A pipe skid opens like an umbrella: a sliding stainless collar pushes three arms outward. Each arm pivots on a lug that is fixed for good to the collar, and that lug is the part wanted here.

- Collar: 64 mm outside, 20 long.
- Pivot: 44 mm from the collar's axis, square to it, over the middle of the collar's length.
- Arm: two strips, 14 wide with round ends, one on each side of the lug. A bush 6 across and 8.4 long keeps them apart and turns in the lug.
- Load: up to 300 N at the pivot, along the collar's axis.
- Sewage and grit; no lubrication.
- 1,200 a year, three to a skid.

A plain block is enough, so the lug is sawn from stainless flat bar and drilled once. Grade 304 welds to the collar and stands the sewage.

It is 8 mm wide. The bush is 8.4 long, so each strip runs 0.2 clear and the two cannot clamp the lug between them. Sand of about that size can still wedge in the gap and stiffen the arm, so the pivots are rinsed after use. The hole is 6.1 for the 6 mm bush.

The block is 17 high: 12 from the collar to the pivot, and 5 above, which leaves about 2 mm over the hole. Its 14 mm length matches the strips and leaves 3 mm of collar at each end for the weld.

At the foot, 300 N x 12 mm = 3.6 N m bends a section 14 deep and 8 wide, or 261 mm³. That is 14 MPa. The flat foot stands off the round collar by only 0.25 mm at its edges, which the weld fills.

The model, in FreeCAD:

```python
"""Collar lug."""

import FreeCAD as App
import Part
from FreeCAD import Vector

COLLAR_D = 64
PIVOT_R = 44
INNER_GAP = 8.4
SPACER = (6, 4.2)
BUSH_HOLE = SPACER[0] + 0.1
LUG_EDGE = 5
COLLAR_LUG = (14, INNER_GAP - 0.4, PIVOT_R + LUG_EDGE - COLLAR_D / 2)


def lug(length, wide, high):
    """Cut from flat bar; x is its height, with the bush's hole on the origin."""
    bar = Part.makeBox(high, wide, length, Vector(LUG_EDGE - high, -wide / 2, -length / 2))
    hole = Part.makeCylinder(BUSH_HOLE / 2, 2 * wide, Vector(0, -wide, 0), Vector(0, 1, 0))
    return bar.cut(hole)


result = lug(*COLLAR_LUG)
Part.show(result)
```
